In a benchtop autoclave, an upright wall separates the electrics from the hot vessel, carries them, and cools the heater relay. In mm, x is from the cabinet's left side, y from the front plate's face, z from the bench.

- Units mount on its right face, at x 584. Power supply: M4 at (y, z) (79, 125) and (221, 125). Relay: (146, 225) and (194, 225). Contactor: (58, 228) and (118, 228). Board: six press-in standoffs at y 75, 167.5 and 260, z 290 and 380. Earth stud: (255, 90).
- The relay passes 3000 / 230 = 13 A. At about 1 V across it, that is 13 W.
- Front plate: rear face at y 2, M4 screws at x 597, z 260 and 380. Its lower flange reaches y 25 at z 43 to 45. A printer opening starts at x 605, below z 154.
- Base: top at z 43, M4 threads at x 596, y 110 and 240.
- Cables cross above z 410 and behind y 285.
- 400 a year.

The 13 W from the relay decides the material. Aluminium 5052 conducts heat more than twice as well as steel, and it still folds without cracking. The relay is screwed flat to a 2 mm sheet of about 0.09 m², which gives off the heat from both faces, so no separate heat sink is needed. The sheet is laser cut, folded and left unpainted.

It stands 357 mm high and 278 mm long, which keeps it under the cables that cross above and ahead of those behind. Two flanges hold it: one of 24 mm against the front plate, one of 22 mm on the base.

The lower front corner is cut away to y 60 and z 200. Without that, the sheet would run into the front plate's lower flange, and its own front flange would overlap the edge of the printer's opening.

The units' screws and the front screws get 5.4 mm holes for clinch nuts, since 2 mm of aluminium holds under three turns of M4.

CAD program (CadQuery, mm):

```python
"""Partition."""

import cadquery as cq

UNDER = 40
PLATE = 2
BASE_T = 3
FLOOR = UNDER + BASE_T
CLINCH_HOLE = 5.4  # for M4 self-clinching nuts
PARTITION_X, PARTITION_L, PARTITION_TOP = 582, 278, 400
PARTITION_FOOT_SCREWS = [(PARTITION_X + 14, y) for y in (110, 240)]
PARTITION_FRONT_SCREWS = [(PARTITION_X + 15, z) for z in (260, 380)]
SUPPLY, RELAY, CONTACTOR, SUPPLY_EAR, RELAY_EAR, CONTACTOR_EAR = (150, 125), (170, 225), (88, 228), 71, 24, 30
POWER_SCREWS = [(at[0] + side * ear, at[1]) for at, ear in ((SUPPLY, SUPPLY_EAR), (RELAY, RELAY_EAR), (CONTACTOR, CONTACTOR_EAR)) for side in (-1, 1)]
BOARD = (70, 285)
BOARD_L = 195
BOARD_W = 100
BOARD_HOLES = [(x, y) for x in (5, BOARD_L / 2, BOARD_L - 5) for y in (5, BOARD_W - 5)]
PARTITION_EARTH = (255, 90)

NOTCH_Y, NOTCH_Z = 60, 200  # lower front corner left open
BACK = PLATE + PARTITION_L
BEND_Y, BEND_Z = PLATE + 2 * PLATE, FLOOR + 2 * PLATE  # where the sheet starts to bend


def flange(plane, high, length):
    """Wall folded up from the edge of the sheet, inside radius PLATE."""
    t = PLATE
    return (
        cq.Workplane(plane)
        .moveTo(-t, 0)
        .lineTo(0, 0)
        .tangentArcPoint((2 * t, 2 * t), relative=False)
        .lineTo(2 * t, high)
        .lineTo(t, high)
        .lineTo(t, 2 * t)
        .tangentArcPoint((0, t), relative=False)
        .lineTo(-t, t)
        .close()
        .extrude(length)
    )


def side_holes(d, spots):
    """Holes through the sheet along X, at spots (y, z)."""
    return cq.Workplane("YZ", origin=(PARTITION_X, 0, 0)).pushPoints(spots).circle(d / 2).extrude(PLATE)


sheet = (
    cq.Workplane("YZ", origin=(PARTITION_X, 0, 0))
    .polyline([
        (BEND_Y, NOTCH_Z),
        (NOTCH_Y, NOTCH_Z),
        (NOTCH_Y, BEND_Z),
        (BACK, BEND_Z),
        (BACK, PARTITION_TOP),
        (BEND_Y, PARTITION_TOP),
    ])
    .close()
    .extrude(PLATE)
)
front = flange(
    cq.Plane(origin=(PARTITION_X, BEND_Y, NOTCH_Z), xDir=(0, -1, 0), normal=(0, 0, 1)),
    24,
    PARTITION_TOP - NOTCH_Z,
)
foot = flange(
    cq.Plane(origin=(PARTITION_X, BACK, BEND_Z), xDir=(0, 0, -1), normal=(0, -1, 0)),
    22,
    BACK - NOTCH_Y,
)

standoffs = [(BOARD[0] + x, BOARD[1] + y) for x, y in BOARD_HOLES]
front_holes = cq.Workplane("XZ").pushPoints(PARTITION_FRONT_SCREWS).circle(CLINCH_HOLE / 2).extrude(-10)
foot_holes = cq.Workplane("XY").pushPoints(PARTITION_FOOT_SCREWS).circle(4.5 / 2).extrude(50)

result = (
    sheet.union(front)
    .union(foot)
    .cut(side_holes(CLINCH_HOLE, POWER_SCREWS))
    .cut(side_holes(4.2, standoffs))
    .cut(side_holes(4, [PARTITION_EARTH]))
    .cut(front_holes)
    .cut(foot_holes)
)
```
